- Power inlet of a servo motor: 220 V, 6.6 A peak, IP67 with its plug in. 50,000 a year.
- Datum: centre of a flat seat, 33.5 × 24.5, on the metal housing; x across, y rearward, z outward.
- Four 1 mm pins, at y −2.8: phases at x 8.5, 4.5 and 0.5, up to z 9.4; earth at x −3.5, up to 10.
- Inside, the phases plug into a receptacle: x 4, 0 and −4, y 7.6, mouth at z −7.5. They pass a window, 16 × 17.2, centred at (0.8, 0.6). The receptacle is 3.8 deep, and its mouth lies 2 down in a resin pocket, 12 × 3. Under the window the stator reaches up to z −2.1 and back to y 6.
- Earth screw on the seat at (−10.6, 2.7), 2.1 high, with its lead.
- M2 threads in the seat: (±14, −9.3), (±13, 9.3).
- Gasket: 1 wide, 1.3 high, round window and earth screw.
- The plug is free, but needs two M2 screws and must fit one way only. Pins must survive parcel post.

The plug row and the receptacle are 10.4 mm apart in y and 4.5 mm in x, the same for every phase. So three equal cranked pins do the job, with PBT-GF30 V0 moulded round them and the earth pin.

The base is 32 × 23 × 3.2 mm. Its underside is hollowed 2.35 mm deep over the earth screw and lead. Round that runs a rebate 1 mm deep, which squeezes the gasket by 0.3 mm and lets the base seat on metal.

Below, the phase pins run in a 2.8 mm thick sheath that goes through the window and stops 0.2 mm above the receptacle, so almost no bare live metal passes the housing.

Above, a shroud reaches z 10.7, 1.3 mm beyond the phase pins and 0.7 mm beyond earth, which guards them in transit. A rib inside keys the plug. Ears at both ends hold M2 inserts, 21.2 mm apart.

The model, in FreeCAD:

```python
"""Power socket. The origin is the centre of the seat.

Only POWER_PAD, RECEPTACLE_AT, RECEPTACLE_TOP and TERMINALS are in the motor's frame:
y up from the shaft's axis, z back from the flange face.
"""

import FreeCAD as App
import Part
from FreeCAD import Vector
from math import atan2, degrees, dist, radians, sqrt, tan

CLEAR = {2: 2.2, 2.2: 2.4, 2.5: 2.7, 3: 3.4, 5: 5.5}
DRAFT = 0.6
MOULD_DRAFT = 1
PHASE_PITCH = 4
RECEPTACLE_AT = 48.6
RECEPTACLE_TOP = 21.6
RECEPTACLE_DEPTH = 3.8
TERMINALS = [(PHASE_PITCH * (k - 1), 18) for k in range(3)]  # its legs: U, V, W
POWER_PAD = Vector(0, 29.1, 41)
REBATE = 1
REBATE_W = 1.4
PIN_D, PIN_COLLAR_D, PIN_COLLAR_T, PIN_COLLAR_SUNK = 1, 1.5, 0.4, 0.7
EARTH_PIN = (5.4, 5.6)
POWER_CONTACT, POWER_PIN_RUN, POWER_PIN_R = 5, 1.8, 1.5  # contact length, height of the run in the base, bends
INSERT = (3, 3)  # for the plugs' M2 screws
POWER_BASE, POWER_BASE_R = (32, 23, 3.2), 2
POWER_SCREWS = [(-14, -9.3), (14, -9.3), (13, 9.3), (-13, 9.3)]
POWER_ROOM, POWER_ROOM_CORNER = (27.2, 18, 2.35), 5
TOWER_AT, TOWER, TOWER_EARS, TOWER_WALL, TOWER_FLOOR = (2.5, -2.8), (17.5, 13, 7.5), (26.6, 5.2), 1.2, 4.4
INSERT_PITCH = 21.2
*POWER_PINS, EARTH_PIN_AT = [(TOWER_AT[0] + PHASE_PITCH * (1.5 - k), TOWER_AT[1]) for k in range(4)]  # U, V, W; earth
POWER_LEGS = [(-x, RECEPTACLE_AT - POWER_PAD.z) for x, y in TERMINALS]  # where the cranked pins come down
PIN_SHEATH, SHEATH_BOTTOM, SHEATH_PLAY = 2.8, 0.4, 0.2  # the plastic round the cranked pins


def outline(corners, z=0, grow=0):
    """A closed outline through (x, y) or (x, y, corner radius), counterclockwise, moved outwards by grow."""
    points = [Vector(c[0], c[1], z) for c in corners]
    count = len(points)
    ways = [(points[(i + 1) % count] - points[i]).normalize() for i in range(count)]
    bends = []
    for i, corner in enumerate(corners):
        before, after = ways[i - 1], ways[i]
        cosine, turn = before.dot(after), before.cross(after).z
        normals = Vector(before.y + after.y, -before.x - after.x, 0)
        tip = points[i] + normals * (grow / (1 + cosine))
        radius = corner[2] if len(corner) > 2 else 0
        if radius:
            radius += grow if turn > 0 else -grow
        run = radius * abs(turn) / (1 + cosine)
        inwards = (after - before).normalize()
        middle = tip + inwards * (radius / sqrt((1 + cosine) / 2) - radius)
        bends.append((tip - before * run, middle, tip + after * run, radius))
    edges = []
    for i, (start, middle, end, radius) in enumerate(bends):
        if radius:
            edges.append(Part.Arc(start, middle, end).toShape())
        edges.append(Part.LineSegment(end, bends[(i + 1) % count][0]).toShape())
    return Part.Wire(edges)


def rounded(size, radius, at=(0, 0), grow=0):
    a, b = size[0] / 2 + grow, size[1] / 2 + grow
    return [(at[0] + x, at[1] + y, radius) for x, y in ((a, b), (-a, b), (-a, -b), (a, -b))]


def octagon_corners(size, flats):
    """A rectangle with its corners cut back to the given flats."""
    (a, b), (c, d) = [v / 2 for v in size[:2]], [v / 2 for v in flats]
    return [(a, d), (c, b), (-c, b), (-a, d), (-a, -d), (-c, -b), (c, -b), (a, -d)]


def cross(main, wings, radii, at=(0, 0)):
    """A block with a wing to each side; radii of the block's, the inner and the wings' corners."""
    (a, b), (c, d) = [v / 2 for v in main[:2]], [v / 2 for v in wings]
    quarter = [(c, d, radii[2]), (a, d, radii[1]), (a, b, radii[0])]
    half = quarter + [(-x, y, r) for x, y, r in reversed(quarter)]
    return [(at[0] + s * x, at[1] + s * y, r) for s in (1, -1) for x, y, r in half]


def drafted(corners, z, amount, angle=MOULD_DRAFT):
    """An extrusion whose walls lean in by the draft angle."""
    lean = amount * tan(radians(angle))
    return Part.makeLoft([outline(corners, z), outline(corners, z + amount, -lean)], True, True)


def slot(length, radius, y, z):
    """A slot along x, of the given length between its centres."""
    a = length / 2
    right = Part.Arc(Vector(a, y - radius, z), Vector(a + radius, y, z), Vector(a, y + radius, z))
    left = Part.Arc(Vector(-a, y + radius, z), Vector(-a - radius, y, z), Vector(-a, y - radius, z))
    back = Part.LineSegment(Vector(a, y + radius, z), Vector(-a, y + radius, z))
    front = Part.LineSegment(Vector(-a, y - radius, z), Vector(a, y - radius, z))
    return Part.Wire([right.toShape(), back.toShape(), left.toShape(), front.toShape()])


INSERTS = [(TOWER_AT[0] + s * INSERT_PITCH / 2, TOWER_AT[1]) for s in (-1, 1)]
TOWER_TOP = POWER_BASE[2] + TOWER[2]
CRANK = dist(POWER_PINS[0], POWER_LEGS[0])
CRANK_ANGLE = degrees(atan2(POWER_LEGS[0][1] - POWER_PINS[0][1], POWER_LEGS[0][0] - POWER_PINS[0][0]))
SHEATH_END = RECEPTACLE_TOP + SHEATH_PLAY - POWER_PAD.y
POWER_PIN_TOP, POWER_PIN_TIP = TOWER_FLOOR + POWER_CONTACT, RECEPTACLE_TOP - RECEPTACLE_DEPTH + 0.4 - POWER_PAD.y


def make_power_pin():
    r, run = POWER_PIN_R, POWER_PIN_RUN
    s = r * (1 - sqrt(0.5))
    a, b = Vector(0, 0, run + r), Vector(r, 0, run)
    c, d = Vector(CRANK - r, 0, run), Vector(CRANK, 0, run - r)
    path = Part.Wire([
        Part.LineSegment(Vector(0, 0, POWER_PIN_TOP), a).toShape(),
        Part.Arc(a, Vector(s, 0, run + s), b).toShape(),
        Part.LineSegment(b, c).toShape(),
        Part.Arc(c, Vector(CRANK - s, 0, run - s), d).toShape(),
        Part.LineSegment(d, Vector(CRANK, 0, POWER_PIN_TIP)).toShape(),
    ])
    profile = Part.Wire([Part.Circle(Vector(0, 0, POWER_PIN_TOP), Vector(0, 0, 1), PIN_D / 2).toShape()])
    pin = path.makePipeShell([profile], True, False)
    ends = [e for e in pin.Edges
            if min(abs(e.CenterOfMass.z - z) for z in (POWER_PIN_TOP, POWER_PIN_TIP)) < 0.001]
    return pin.makeChamfer(0.25, ends)


def pin_sheath():
    """The plastic round the three cranked pins: a slab under the base's roof, and a tongue down to the receptacle."""
    r, (u, front), (w, back) = PIN_SHEATH / 2, POWER_PINS[0], POWER_LEGS[2]
    slab = [(u + 1.6 * r, front - r, 1.2), (POWER_LEGS[0][0] + r, back + r + 0.3), (w - 1.6 * r, back + r + 0.3),
            (POWER_PINS[2][0] - 0.7 * r, front - r, 1.2)]
    sheath = Part.Face(outline(slab, SHEATH_BOTTOM)).extrude(Vector(0, 0, POWER_ROOM[2] - SHEATH_BOTTOM))
    sheath = sheath.cut(Part.makeBox(POWER_ROOM[0], POWER_BASE[1], REBATE - SHEATH_BOTTOM,
                                     Vector(-POWER_ROOM[0] / 2, back, SHEATH_BOTTOM)))
    lean = (REBATE - SHEATH_END) * tan(radians(DRAFT))
    tongue = Part.makeLoft([slot(2 * PHASE_PITCH, r - lean, back, SHEATH_END),
                            slot(2 * PHASE_PITCH, r, back, REBATE)], True, True)
    return sheath.fuse(tongue).removeSplitter()


def pin_section(tail, contact):
    """The socket's floor is z = 0; the collar anchors the pin in the plastic that is moulded round it."""
    r, collar, top, under = PIN_D / 2, PIN_COLLAR_D / 2, -PIN_COLLAR_SUNK, -PIN_COLLAR_SUNK - PIN_COLLAR_T
    return [(0, -tail), (r - 0.15, -tail), (r, 0.3 - tail), (r, under), (collar, under), (collar, top), (r, top),
            (r, contact - 0.4), (r - 0.15, contact), (0, contact)]


def make_earth_pin():
    points = [Vector(r, 0, z) for r, z in pin_section(*EARTH_PIN)]
    section = Part.Face(Part.makePolygon(points + points[:1]))
    return section.revolve(Vector(0, 0, 0), Vector(0, 0, 1), 360)


socket = drafted(rounded(POWER_BASE, POWER_BASE_R), 0, POWER_BASE[2])
socket = socket.makeFillet(0.1, [e for e in socket.Edges if abs(e.CenterOfMass.z - POWER_BASE[2]) < 0.001])

# Shroud with its keying rib, and an ear for each of the plug's screws
socket = socket.fuse(drafted(cross(TOWER, TOWER_EARS, (1, 1.9, 1.5), TOWER_AT), POWER_BASE[2], TOWER[2]))
socket = socket.removeSplitter()
socket = socket.cut(drafted(rounded(TOWER, 0.6, TOWER_AT, -TOWER_WALL - 0.1), TOWER_FLOOR, TOWER_TOP, -MOULD_DRAFT))
rib = rounded((1.4, 2.2), 0.4, (TOWER_AT[0] + PHASE_PITCH, TOWER_AT[1] + 4.8))
socket = socket.fuse(drafted(rib, TOWER_FLOOR, 5)).removeSplitter()
insert_depth = INSERT[1] + 1.5
for x, y in INSERTS:
    socket = socket.cut(Part.makeCylinder(INSERT[0] / 2, insert_depth, Vector(x, y, TOWER_TOP - insert_depth)))

# Room for the earth lead and its screw, and the gasket's rebate
power_room = [(x, y, 2) for x, y in octagon_corners(POWER_ROOM, [v - 2 * POWER_ROOM_CORNER for v in POWER_ROOM[:2]])]
socket = socket.cut(drafted(power_room, 0, POWER_ROOM[2]))
socket = socket.cut(Part.Face(outline(power_room, 0, REBATE_W)).extrude(Vector(0, 0, REBATE)))

# The phase pins' sheath, and the room of all four pins
socket = socket.fuse(pin_sheath()).removeSplitter()
power_pin = make_power_pin()
for x, y in POWER_PINS:
    place = App.Placement(Vector(x, y, 0), App.Rotation(Vector(0, 0, 1), CRANK_ANGLE))
    socket = socket.cut(power_pin.transformed(place.toMatrix()))
socket = socket.cut(make_earth_pin().translated(Vector(*EARTH_PIN_AT, TOWER_FLOOR)))
for x, y in POWER_SCREWS:
    socket = socket.cut(Part.makeCylinder(CLEAR[2] / 2, POWER_BASE[2] + 2, Vector(x, y, -1)))

result = socket.removeSplitter()
Part.show(result)
```
